The right-hand side member of a lifting frame carries the top plate and stands on rollers that climb moving ramps. 300 a year, dry halls.

Datum: centre of the lifter, underside of its floor; y along, z up, frame lowered.

- Plate underside z 68, M5 screws at y 0, ±235.
- Cross ties inside: M6 at y ±226, ±244, z 58.
- Middle bar inside: 5 mm pin at y −25.5, z 60.5; M5 9 mm either side. It brings 981 N down.
- Ramp rollers inside, 8 mm studs: y −196, 172, z 33; up to 1.33 kN each.
- Return rollers inside, 5 mm studs with 5 mm shank and 5 mm thread: y −172, 196, z 17.
- Guide roller outside, 8 mm stud: y −278, z 22.5; 690 N.
- Room: x 178 to 190.5. Floor top z 6; overrun 1.8 mm down.

All roller seats must lie true to each other, so I make the beam from one flat piece and ream them in one set-up. The outline is laser-cut from 10 mm mild steel, which fits the 12.5 mm gap and equals the return studs' shank and thread together. These studs have no nut: their two holes are reamed only 5 mm deep from the inner face, and the outer 5 mm is tapped M5. The model shows them as plain 5 mm holes.

Between the rollers the beam is 26 mm deep. The middle load gives 78 Nm at y = 0, where the plate's tapped hole weakens the top edge. The stress there is 78,000 / 630 mm³ = 124 MPa, about half of yield.

Only at the rollers does the beam reach lower, in two lugs that end at z = 8. That leaves 0.2 mm above the floor in a full overrun. Each lug has a 56 × 24 mm slot.

Tie screws are countersunk in the outer face. The plate's threads have a countersink at the top, because the screw heads reach slightly through the thin plate. Zinc plating protects the whole piece.

The model, in FreeCAD:

```python
"""Beam. The right beam carries the plate; on its lugs, followers and return rollers point inward and a guide roller outward.
Y and Z are the lifter's; X = 0 is the middle of the beam's thickness, 184 to the right of the lifter's centre"""

import math

import FreeCAD as App
import Part
from FreeCAD import Vector

PITCH = {3: 0.5, 4: 0.7, 5: 0.8, 6: 1.0, 8: 1.25}
CLEAR = {3: 3.4, 4: 4.5, 5: 5.5, 6: 6.6, 8: 9.0}
SINK = {d: 2.24 * d for d in PITCH}
LEAD_IN = 0.5
SHEET = 2
HEIGHT = 70
DECK_Z = HEIGHT - SHEET
TIE_Y = 235
WINDOW = (36, 21)  # opening in the plate; the middle bar (SENSOR_BAR) lies beside it, toward -Y
SENSOR_BAR_W = 30
SENSOR_BAR_H = 15
SENSOR_BAR_Y = -(WINDOW[1] + SENSOR_BAR_W) / 2
ROLLER_STUD = 8
RETURN_STUD = 5
FOLLOWER_Y, FOLLOWER_Z = (-196, 172), 33
RETURN_Y = 24
RETURN_Z = 17
DOWEL_TIGHT = 4.98
BEAM_T, BEAM_L, BEAM_H, BEAM_THREAD = 10, 600, 26, 12
BEAM_SINK = 8  # leaves 0.7 under what a countersunk head reaches below the plate
LUG_Y, LUG_Z, LUG_WINDOW = (156, 292), 8, (236, 29, 56, 24)
TIE_H = 20
TIE_SCREW_Y = 9
TIE_Z = DECK_Z - TIE_H / 2
GUIDE_Y = -278
GUIDE_Z = 22.5
RIGHT = Vector(1, 0, 0)
DOWN = Vector(0, 0, -1)


def profile(corners, radii):
    """A closed outline in the YZ plane; radii rounds the corners in turn."""
    points = [Vector(0, y, z) for y, z in corners]
    arcs = []
    for k, (p, r) in enumerate(zip(points, radii)):
        u = (points[k - 1] - p).normalize()
        v = (points[(k + 1) % len(points)] - p).normalize()
        half_angle = u.getAngle(v) / 2
        t = r / math.tan(half_angle)
        middle = (u + v).normalize() * (r / math.sin(half_angle) - r)
        arcs.append(Part.Arc(p + u * t, p + middle, p + v * t))
    edges = []
    for k, arc in enumerate(arcs):
        edges.append(Part.LineSegment(arcs[k - 1].EndPoint, arc.StartPoint).toShape())
        edges.append(arc.toShape())
    return Part.Face(Part.Wire(edges))


def slot(y, z, length, width):
    """A slot along Y, centred on y and z."""
    r = width / 2
    e = length / 2 - r
    a, b = Vector(0, y - e, z - r), Vector(0, y + e, z - r)
    c, d = Vector(0, y + e, z + r), Vector(0, y - e, z + r)
    edges = [
        Part.LineSegment(a, b).toShape(),
        Part.Arc(b, Vector(0, y + e + r, z), c).toShape(),
        Part.LineSegment(c, d).toShape(),
        Part.Arc(d, Vector(0, y - e - r, z), a).toShape(),
    ]
    return Part.Face(Part.Wire(edges))


def countersunk(d, sink, depth, place, way):
    """A hole that runs that way from the place, with a 90 degree countersink."""
    return [
        Part.makeCylinder(d / 2, depth, place, way),
        Part.makeCone(sink / 2, 0, sink / 2, place, way),
    ]


def tapped(d, depth, place):
    """A blind thread down from the place, drilled three pitches deeper."""
    return [
        Part.makeCylinder(d / 2, depth, place, DOWN),
        Part.makeCylinder((d - PITCH[d]) / 2, depth + 3 * PITCH[d], place, DOWN),
    ]


def beam_outline():
    end, under = BEAM_L / 2, DECK_Z - BEAM_H
    half = [(LUG_Y[0] - 12, under), (LUG_Y[0], LUG_Z), (LUG_Y[1], LUG_Z), (end, under), (end, DECK_Z)]
    radii = (10, 5, 5, 10, 2, 2, 10, 5, 5, 10)
    outline = profile(half + [(-y, z) for y, z in reversed(half)], radii)
    for e in (1, -1):
        outline = outline.cut(slot(e * LUG_WINDOW[0], *LUG_WINDOW[1:]))
    return outline.Faces[0]


BEAM_TIE_HOLES = [(e * TIE_Y + k * TIE_SCREW_Y, TIE_Z) for e in (-1, 1) for k in (-1, 1)]
BEAM_BAR_DOWEL = (SENSOR_BAR_Y, DECK_Z - SENSOR_BAR_H / 2)
BEAM_BAR_HOLES = [(SENSOR_BAR_Y + k * TIE_SCREW_Y, BEAM_BAR_DOWEL[1]) for k in (-1, 1)]
BEAM_STUD_HOLES = [(y, FOLLOWER_Z) for y in FOLLOWER_Y]
BEAM_RETURN_HOLES = [(y + RETURN_Y, RETURN_Z) for y in FOLLOWER_Y]

part = beam_outline().translated(RIGHT * (-BEAM_T / 2)).extrude(RIGHT * BEAM_T)

holes = []
for points, d in ((BEAM_BAR_HOLES, CLEAR[5]), (BEAM_RETURN_HOLES, RETURN_STUD)):
    for y, z in points:
        holes.append(Part.makeCylinder(d / 2, BEAM_T, Vector(-BEAM_T / 2, y, z), RIGHT))
for points, d, s in ((BEAM_STUD_HOLES, ROLLER_STUD, -1), ([BEAM_BAR_DOWEL], DOWEL_TIGHT, -1), ([(GUIDE_Y, GUIDE_Z)], ROLLER_STUD, 1)):
    for y, z in points:
        holes += countersunk(d, d + 2 * LEAD_IN, BEAM_T, Vector(s * BEAM_T / 2, y, z), RIGHT * -s)
for y, z in BEAM_TIE_HOLES:
    holes += countersunk(CLEAR[6], SINK[6], BEAM_T, Vector(BEAM_T / 2, y, z), RIGHT * -1)
for y in (-TIE_Y, 0, TIE_Y):
    place = Vector(0, y, DECK_Z)
    holes += tapped(5, BEAM_THREAD, place)
    holes.append(Part.makeCone(BEAM_SINK / 2, 0, BEAM_SINK / 2, place, DOWN))

for hole in holes:
    part = part.cut(hole)

result = part.removeSplitter()
Part.show(result)
```
